This part carries both rear casters of a 66 kg inspection robot. Measure x from the robot's mid-plane and y forward from the line through the swivel axes.

It lies on two 25 mm square steel frame tubes that run fore and aft at x ±122.5. The casters hang below at x ±190, each on four M8 screws, 60 across by 80 fore and aft. Each swivel bearing ends flush with its housing's top. Its outer ring (26.4 inside, 32 outside) must be held down, while a bolt head, 18 in diameter and 12 high, turns on top of the inner ring. A battery carrier bolts on top with M6 at x ±60, y 42. Body skirts stand on top too: 40 wide feet with M4 at x ±202, y 75, and 18 wide feet with M4 at x ±226, y −69.

Worst load is 320 N upward at a wheel's contact, up to 65 mm from its swivel. Dust and hose jets. 60 a year.

Everything here lies in one plane, so a flat plate does it: 6 mm S235, laser cut, welded to the tubes and coated with the frame.

With both wheels swung outward, 320 × 132.5 = 42,400 N mm runs on between the tubes. Beside the window two strips share it by their widths, 24 mm in front and 40 mm behind, so the front one takes 24 / 64 of it, 15,900 N mm. At the battery's threads, 18 × 6² / 6 = 108 mm³ of that strip remains. That gives 147 MPa, 1.6 times below the yield of 235.

The rear strip is that wide to relieve the front one. At 16 mm it would leave 25,400 N mm to the front strip, and 236 MPa at the threads, which is no margin at all.

Over each bearing I cut a 24 mm hole. It clears the turning bolt head by 3 mm all round and still covers the outer ring, so the plate itself holds the bearing down. The M8 holes are 9 mm, the M4 holes 4.5. The battery's two M6 threads are tapped straight into the plate, in the middle of a 24 mm strip.

Beyond x 192 the ends widen to 173 mm fore and aft, to reach under the skirts' feet. A window of 212 × 44 between the tubes takes out about 0.4 kg.

The part in CadQuery (millimetres):

```python
"""Caster beam. Here y = 0 lies 356 mm ahead of the swivel axes, and the plate's underside is on z = 0."""

import cadquery as cq


def grid(dx, dy, x=0, y=0):
    return [(x + i * dx / 2, y + j * dy / 2) for i, j in ((-1, -1), (1, -1), (1, 1), (-1, 1))]


SIDES = (-1, 1)  # left, right
CLEAR = {3: 3.4, 4: 4.5, 5: 5.5, 6: 6.6, 8: 9}
CASTER_X = 190
CASTER_Y = -356
SHELL = 3  # wall of all formed shells
BULGE_X = 254
AERIAL_Y = -402
BEAM_T = 6
BRACKET_W = 40
BRACKET_HOLE = 49
LOW_BRACKET_Y = -281
AERIAL_FOOT = (226, 23, 18)
HEEL_Y = AERIAL_Y - AERIAL_FOOT[1] - AERIAL_FOOT[2] / 2  # the caster beam's ends reach back under that foot
CASTER_BEAM_W, HEEL_X = 108, 192  # outside HEEL_X it widens under the flank's feet
BATTERY_BOLTS = [(s * 60, y) for y in (-25, -314) for s in SIDES]
CASTER_BOLTS = (60, 80)

SWIVEL_BOLTS = [p for s in SIDES for p in grid(*CASTER_BOLTS, s * CASTER_X, CASTER_Y)]
LOW_BOLTS = [p for s in SIDES for p in ((s * (BULGE_X - SHELL - BRACKET_HOLE), LOW_BRACKET_Y), (s * AERIAL_FOOT[0], AERIAL_Y - AERIAL_FOOT[1]))]

half, rear, front, tab = CASTER_X + 45, CASTER_Y - CASTER_BEAM_W / 2, CASTER_Y + CASTER_BEAM_W / 2, LOW_BRACKET_Y + BRACKET_W / 2
right = [(HEEL_X, rear), (HEEL_X, HEEL_Y), (half, HEEL_Y), (half, tab), (HEEL_X, tab), (HEEL_X, front)]
corners = right + [(-x, y) for x, y in right[::-1]]

# the wide rear strip relieves the front one, which the battery's threads weaken
window_rear, window_front = rear + 40, front - 24
window = (
    cq.Workplane("XY", origin=(0, (window_rear + window_front) / 2, 0))
    .box(2 * 106, window_front - window_rear, 3 * BEAM_T)
    .edges("|Z")
    .fillet(12)
)

result = (
    cq.Workplane("XY", origin=(0, 0, BEAM_T))
    .polyline(corners)
    .close()
    .extrude(-BEAM_T)
    .edges("|Z and (not ((>X or <X) and >Y))")
    .fillet(4)
    .edges("|Z and (>X or <X) and >Y")
    .fillet(8)
    .cut(window)
    .pushPoints(SWIVEL_BOLTS)
    .hole(CLEAR[8])
    .pushPoints([(s * CASTER_X, CASTER_Y) for s in SIDES])
    .hole(24)
    .pushPoints(BATTERY_BOLTS[2:])
    .hole(6)
    .pushPoints(LOW_BOLTS)
    .hole(CLEAR[4])
)
```
